Supply, fieldbus and service cables plug into this upper front panel of an RF match network. Positions are (x, z) in mm from the centreline and the mounting plate's underside; the front face is y 0.
- Side panels: inner faces x ±88, M4 clearance at y 11, z 409/448.
- The panel below ends at z 390; joining blocks have M4 threads at (±43, 394.75).
- Top cover: x ±86, z 466 to 468, front edge y 2. A bar beneath has M4 threads at (±36, 461).
- Connector guards: M4 screws from the front at x ±56.5/±79.5, z 404.
- M6 press-in ground stud (−73, 454); M16 fieldbus plug (−52, 447); M16 power socket (−32, 415); M12 fuse holder (−3, 402).
- D-sub 9 (24, 416): cut-out 19.7 x 11.2, M3 posts 25 apart.
- Board behind: 4 mm rotary switches at x −15/−4/7, two 3 mm lamps 5.1 apart vertically at x 58, all z 446.
- 400 a year.

The openings here come in many sizes and shapes, so the blank is laser cut from 2 mm 5052-H32 aluminium and then bent.

Two side flanges, 20 mm deep, hold M4 clinch nuts for the side panels. They stop at z 465.5, 0.5 mm under the cover, while the face rises to z 468 and hides the cover's front edge, all but 3 mm at each end, where the bend reliefs notch the corners. The lower edge leaves 0.2 mm at the seam.

The guards' screws also go into clinch nuts. The outer two holes end 1.8 mm from the bends, which would pull them out of round, so they are drilled after bending.

The D-sub cut-out and its two post holes are joined by a slot. As separate openings they would leave webs of only 0.95 mm in 2 mm sheet. The two lamps share one 6 x 12 mm opening. Each rotary switch gets a 5 mm hole, 0.5 mm clear all round, through which a screwdriver reaches it.

CAD program (build123d, mm):

```python
"""Control panel."""

from build123d import *

X = Vector(1, 0, 0)
Y = Vector(0, 1, 0)
DOWN = (Align.CENTER, Align.CENTER, Align.MAX)
SIDES = LEFT, RIGHT = -1, 1  # as seen from the front
CLEAR = {3: 3.4, 4: 4.5, 5: 5.5, 6: 6.6}
CLINCH = {3: (4.2, 6.3, 1.5), 4: (5.4, 7.9, 2), 5: (6.4, 8.7, 2)}  # hole, body, height
WIDTH = 180
HEIGHT = 470
T = 2  # all sheet is bent to an inner radius of its thickness
RELIEF = 2.5 * T
LIP, EDGE = 20, 11  # a flange and its screw line, from the outer corner
HALF, INNER = WIDTH / 2, WIDTH / 2 - T
SEAM_Z, COVER_Z = 390, HEIGHT - 2 * T
BAR = 10
JACK_X = 68
JACK_Z = 377
GUARD_HOLES = [(s * 11.5, 27) for s in SIDES]
STUD_AT, BUS_AT, POWER_AT, FUSE_AT, DSUB_AT = (-73, 454), (-52, 447), (-32, 415), (-3, 402), (24, 416)
BUS_THREAD, POWER_THREAD, FUSE_THREAD, DSUB_POSTS, DSUB_CUT = 16, 16, 12, 25, (19.7, 11.2)
SWITCH_X, SWITCH_Z, STATUS_X, STATUS_CUT = (-15, -4, 7), 446, 58, (6, 12)


def seats(way, points):
    """Places on a face that looks along way."""
    return [Plane(p, x_dir=Y if way.X else X, z_dir=way).location for p in points]


def on_front(*points):
    return seats(-Y, [(x, 0, z) for x, z in points])


def around(places, points, lift=0):
    return [at * Pos(x, y, lift) for at in places for x, y in points]


def on_sides(points, sides=SIDES):
    return [at for s in sides for at in seats(X * s, [(s * HALF, y, z) for y, z in points])]


JACKS = on_front(*[(s * JACK_X, JACK_Z) for s in SIDES])
SEAM_BLOCKS = on_front(*[(s * 43, SEAM_Z) for s in SIDES])
SIDE_CONTROL = on_sides([(EDGE, z) for z in (409, 448)])
BLOCK_HOLES, BAR_HOLES = [(0, s * 4.75) for s in SIDES], [(s * 36, 0) for s in SIDES]
FRONT_BLOCK = around(SEAM_BLOCKS, BLOCK_HOLES)
COVER_BAR = on_front((0, COVER_Z - BAR / 2))
CONTROL_BAR = around(COVER_BAR, BAR_HOLES)
GUARD_CONTROL = around(JACKS, GUARD_HOLES)
DSUB_CONTROL = around(on_front(DSUB_AT), [(s * DSUB_POSTS / 2, 0) for s in SIDES])


def sheet(plane, u, v, holes=()):
    """A flat rectangle of sheet that rises from the plane."""
    rim = Wire.make_polygon([(u[0], v[0]), (u[1], v[0]), (u[1], v[1]), (u[0], v[1])])
    extrude(plane * Face(rim, holes), T, dir=plane.z_dir)


def flange(start, end, back, way, reach=LIP, t=T):
    """A square bend with its reliefs. Its outer corner runs from start to end; the sheet lies toward back, the flange toward way."""
    start, run = Vector(start), Vector(end) - Vector(start)
    along, relief = run.normalized(), RELIEF * t / T
    plane = Plane(start, x_dir=back, z_dir=back.cross(way))
    with BuildSketch(plane) as zone:
        Rectangle(relief, t, align=Align.MIN)
    with BuildSketch(plane) as section:
        Polygon((0, 0), (relief, 0), (relief, t), (t, t), (t, reach), (0, reach), align=None)
        fillet(section.vertices().sort_by_distance((t, t, 0))[0], t)
        fillet(section.vertices().sort_by_distance((0, 0, 0))[0], 2 * t)
    extrude(Pos(-along * relief) * zone.sketch, run.length + 2 * relief, dir=along, mode=Mode.SUBTRACT)
    extrude(section.sketch, run.length, dir=along)


def pierce(places, d):
    """Holes through the sheets under these seats."""
    with Locations(places):
        Cylinder(d / 2, 2 * T, align=DOWN, mode=Mode.SUBTRACT)


def end_flanges(y, way, z0, z1):
    for s in SIDES:
        flange((s * INNER, y, z0), (s * INNER, y, z1), X * -s, way)


with BuildPart() as panel:
    sheet(Plane.XZ.offset(-T), (-INNER, INNER), (SEAM_Z + 0.2, COVER_Z + T))
    end_flanges(0, Y, SEAM_Z + 0.2, COVER_Z - 0.5)
    pierce(FRONT_BLOCK + CONTROL_BAR, CLEAR[4])
    pierce(SIDE_CONTROL + GUARD_CONTROL, CLINCH[4][0])
    pierce(DSUB_CONTROL, CLEAR[3])
    pierce(on_front(*[(x, SWITCH_Z) for x in SWITCH_X]), 5)
    for at, d in ((STUD_AT, 6), (BUS_AT, BUS_THREAD + 0.2), (POWER_AT, POWER_THREAD + 0.2), (FUSE_AT, FUSE_THREAD + 0.2)):
        pierce(on_front(at), d)
    for at, size in ((DSUB_AT, DSUB_CUT), (DSUB_AT, (DSUB_POSTS, CLEAR[3])), ((STATUS_X, SWITCH_Z), STATUS_CUT)):
        with Locations(on_front(at)):
            Box(*size, 2 * T, mode=Mode.SUBTRACT)

result = panel.part
```
